A toy quadcopter needs a bumper at each of its four motors, 800,000 a year in all. Measure from the motor's axis, in mm, with heights from the floor.

The propeller sweeps a radius of 23.75, nowhere lower than 28. A flat upright wall, coming from straight outward or up to 45° to either side, must meet the bumper first while the craft is level. The outer end must take 3 N pressed down.

It mounts on the motor's pod. The pod's round collar has a radius of 4.95 and rises from 19.9 to 23.3. Outside it lies a flat ledge at 19.9, out to 7.5, with a socket in it: 5 to 6.7 out, 54° wide, 3.6 deep, walls drafted 0.6°. Two ears flank the spot, 5.3 apart at the collar and spreading 36.5° each way. A parent must be able to fit and pull it by hand from above. Every tenth of a gram counts, and our tools open without side actions.

An open triangle meets the wall with the least plastic. Its outer bar reaches 29 mm, and the corners, rounded at 4.5 mm, still stand about 1.9 mm ahead of the blades when the wall comes at 45°. The bars are 1.8 mm wide and 2.5 mm high and droop by 5.5°.

I mould it in PP, which is light and bends in a knock. The mould parts halfway up the drooping bar, so two plates are enough.

A tang fills the socket, 0.04 mm oversize. A ridge at each end stands 0.1 mm into the wall and still holds if tolerance takes the press away. At 3 N the tang sees 3 × 23 = 69 N·mm. Its section curves round the collar, which puts the inner corners 1.24 mm from the neutral axis: 2.6 mm⁴ / 1.24 mm = 2.1 mm³, or 33 MPa, past PP's yield of about 30 MPa. A heel resting on the ledge relieves it, but by itself only to 3 × 21.5 = 65 N·mm, or 31 MPa. The rest is up to the socket's grip, and this needs a test. If the tang stays bent, the bumper must be moulded in PA12, which yields at about 40 MPa and adds less than 0.05 g.

The part in build123d (millimetres):

```python
"""Guard. The origin is on the floor under the motor's axis, and x points outward. The root lies against the collar, between the ears; the guard pulls straight up to be changed."""

import math
from build123d import *

DRAFT = 1.5  # degrees
CRUSH = 0.1  # each crush rib stands this far into its mate, so that a pair is tight by twice the moulding's tolerance
SHOULDER = 19.9
COLLAR_R = 4.95
COLLAR_TOP = 23.3
HOOD_TOP_R = 7.55
GUARD_REACH, GUARD_CORNER, GUARD_SPREAD, GUARD_DROOP = 29, 4.5, 24.5, 5.5
GUARD_BAR_W, GUARD_BAR_H, GUARD_EDGE = 1.8, 2.5, 0.8
GUARD_ROOT_W, GUARD_ROOT_R = 5.5, 7.5
GUARD_TOP = COLLAR_TOP - 0.3
TANG_IN, TANG_OUT, TANG_ARC, TANG_L, TANG_DRAFT = 5, 6.7, 54, 3.6, 0.6  # the root goes on down into a socket in the ledge; the tang is weaker than the two bars
TANG_FLARE = 0.15  # the socket's lead-in, and the tang's gusset
TANG_PRESS = 0.04  # over the thickness and over the width, half on each face; where the tolerance takes this away, the crush ribs on its ends still hold it
UP = (Align.CENTER, Align.CENTER, Align.MIN)


def lean(height, angle=DRAFT):
    """How far a drafted wall leans over this height."""
    return abs(height) * math.tan(math.radians(angle))


def turned(profile, arc=360):
    """A profile of (radius, z), revolved about z, evenly to both sides of +x."""
    with BuildPart() as solid:
        with BuildSketch(Plane.XZ.rotated((0, 0, -arc / 2))):
            with BuildLine():
                Polyline(*profile, close=True)
            make_face()
        revolve(axis=Axis.Z, revolution_arc=arc)
    return solid.part


def crush_rib(root, tip):
    """An upright ridge with its edge on the z axis, facing +x. It falls back at its tip, to lead its mate in."""
    with BuildPart() as ridge:
        for z, back in ((root, 0), (tip + math.copysign(0.6, root - tip), 0.02), (tip, 2.5 * CRUSH)):
            with BuildSketch(Plane.XY.offset(z)):
                Polygon((-back, 0), (-0.35, 0.35 - back), (-0.35, back - 0.35), align=None)
        loft(ruled=True)
    return ridge.part


def tang_sector(grow):
    """The drafted sector that the tang fills, this much wider at each end."""
    apex = -grow / math.sin(math.radians(TANG_ARC / 2))
    with BuildPart() as sector:
        with BuildSketch(Plane.XY.offset(SHOULDER)):
            Polygon((apex, 0), *[(9, side * lean(9 - apex, TANG_ARC / 2)) for side in (-1, 1)], align=None)
        extrude(amount=-TANG_L)
        draft(sector.faces().filter_by(Axis.Z, reverse=True), Plane((0, 0, SHOULDER), z_dir=(0, 0, -1)), TANG_DRAFT)
    return sector.part


def tang(press=0):
    """The socket of the guard's tang; with press, the tang."""
    inner, outer, tip, back = TANG_IN - press / 2, TANG_OUT + press / 2, SHOULDER - TANG_L, lean(TANG_L, TANG_DRAFT)
    profile = [(inner, SHOULDER), (inner + back, tip), (outer - back, tip), (outer, SHOULDER - 2 * TANG_FLARE), (outer + TANG_FLARE, SHOULDER)]
    return turned(profile, 90) & tang_sector(press / 2)


def guard_plane(depth=0):
    """The drooping plane of the guard's top, or so far under it."""
    return Plane((0, 0, GUARD_TOP + lean(COLLAR_R, GUARD_DROOP) - depth), x_dir=Vector(1, 0, 0).rotate(Axis.Y, GUARD_DROOP), z_dir=Vector(0, 0, 1).rotate(Axis.Y, GUARD_DROOP))


def guard_outline(inset, root):
    """The rounded triangle of the guard, from this radius outward."""
    side = [(x, GUARD_ROOT_W / 2 + (x - COLLAR_R) * math.tan(math.radians(GUARD_SPREAD)) - inset / math.cos(math.radians(GUARD_SPREAD))) for x in (root, 2 * GUARD_REACH)]
    with BuildSketch() as outline:
        with BuildLine():
            Polyline(*side, *[(x, -y) for x, y in reversed(side)], close=True)
        make_face()
        with Locations(Rot(0, 0, 180)):
            Circle(GUARD_REACH - inset, mode=Mode.INTERSECT)
        fillet([v for v in outline.vertices() if v.X > GUARD_REACH / 2 and abs(v.Y) > 1], GUARD_CORNER - inset)
    return outline.sketch


with BuildPart() as guard:
    with BuildSketch(guard_plane()) as ring:
        add(guard_outline(0, 2))
        add(guard_outline(GUARD_BAR_W, GUARD_ROOT_R), mode=Mode.SUBTRACT)
        fillet(ring.vertices().group_by(Axis.X)[1], GUARD_EDGE)
    extrude(amount=GUARD_BAR_H, dir=(0, 0, -1))
    fillet([edge for face in guard.faces().filter_by(guard_plane()) for edge in face.edges()], GUARD_EDGE)
    with BuildSketch(Plane.XY.offset(SHOULDER)):  # the heel stands on the ledge
        add(guard_outline(0.05, 2))
        Circle(HOOD_TOP_R - 0.1, mode=Mode.INTERSECT)
    extrude(amount=GUARD_BAR_H - GUARD_EDGE)
    Cylinder(TANG_IN - TANG_PRESS / 2, 2 * COLLAR_TOP, align=UP, mode=Mode.SUBTRACT)
    add(tang(TANG_PRESS))
    chamfer(guard.edges().group_by(Axis.Z)[0], 0.3)
    with Locations(*[Rot(0, 0, side * TANG_ARC / 2) * Pos((TANG_IN + TANG_OUT) / 2, side * CRUSH) * Rot(0, 0, side * 90) for side in (1, -1)]):
        add(crush_rib(SHOULDER, SHOULDER - TANG_L + 0.4))

result = guard.part
```
